This tube joins a valve's lower fitting to its actuator and houses part of the spindle packing. The datum is the fitting's top face. The fitting is 316 steel with a socket 20 mm wide and 5 mm deep, and the joint must be permanent and leak-tight.

Inside, the 14 mm packing bore of the fitting continues upward. A spring fills it to 18.4 mm, then a V-ring set to 28.4 mm. Fluid that gets past the lower packing must show outside, between the datum and 29 mm. A guide sleeve screws in from above, M16 × 1, its shoulder landing at 43 mm and its thread reaching down to 34.4 mm.

Outside, a snap ring of 2 mm wire for a 20 mm shaft is centred at 30.5 mm. Above it an O-ring for 20 mm seals, pushed on from the top. Sleeve and snap ring pull the tube apart with 3 kN. The sleeve is tightened with 20 N m. Fluid up to 140 °C; 5,000 a year.

Welding settles the material: 316L, turned from tube. It stands 5 mm deep in the socket with 0.04 mm of play and is laser-welded all round, which seals the joint and carries the torque without a thread.

The bore stays at 14 mm to just above the V-rings. There it widens to the 15 mm core of the M16 × 1 thread, so the rings never sit on an edge. The thread is 11 mm deep.

The snap ring has a round groove 1 mm deep. It leaves 1.5 mm of wall, 78 mm² in section, and 3 kN gives 39 MPa there.

A 2.5 mm hole through one wall at 16.5 mm opens into the spring's space, below the upper V-rings. The bore is reamed after the hole is drilled, so that no burr cuts the rings as they pass. The top edge has a slim chamfer, 0.5 mm over 1.5 mm, for the O-ring.

The model, in CadQuery:

```python
"""Gland tube."""

import cadquery as cq

EDGE = 0.5
FINE = 1
TUBE_Z = 81.5
TUBE_D, LEAK_D, LEAK_Z = 20, 2.5, 98
TUBE_SPIGOT = 5
TUBE_PLAY = 0.04
PACKING_D = 14
TUBE_TAPPED = 11
SLEEVE_THREAD = 16
WIRE_D = 2
HOUSING_Z = 111
FLOOR_Z = 125
TUBE_L = FLOOR_Z - EDGE - TUBE_Z

TUBE_R, TUBE_CORE, CORE_END = (TUBE_D - TUBE_PLAY) / 2, (SLEEVE_THREAD - FINE) / 2, TUBE_L - TUBE_TAPPED - 1.6 * FINE
TUBE_FOOT = [(TUBE_R - EDGE, -TUBE_SPIGOT), (TUBE_R, EDGE - TUBE_SPIGOT)]
TUBE_HEAD = [(TUBE_R, TUBE_L - 1.5), (TUBE_R - EDGE, TUBE_L)]
TUBE_INSIDE = [(TUBE_CORE, TUBE_L), (TUBE_CORE, CORE_END), (PACKING_D / 2, CORE_END - 1.5)]
WIRE_Z = HOUSING_Z + WIRE_D / 2

tube = (
    cq.Workplane("XZ")
    .polyline([(PACKING_D / 2, -TUBE_SPIGOT), *TUBE_FOOT, *TUBE_HEAD, *TUBE_INSIDE])
    .close()
    .revolve(360, (0, 0, 0), (0, 1, 0))
    .faces(">Z")
    .workplane(origin=(0, 0, TUBE_L))
    .hole(SLEEVE_THREAD, TUBE_TAPPED)
)

# groove for the DIN 7993 ring
groove = (
    cq.Workplane("XZ")
    .moveTo(TUBE_D / 2, WIRE_Z - TUBE_Z)
    .circle(WIRE_D / 2)
    .revolve(360, (0, 0, 0), (0, 1, 0))
)
leak = cq.Workplane("XZ").moveTo(0, LEAK_Z - TUBE_Z).circle(LEAK_D / 2).extrude(TUBE_D / 2)

result = tube.cut(groove).cut(leak)
```
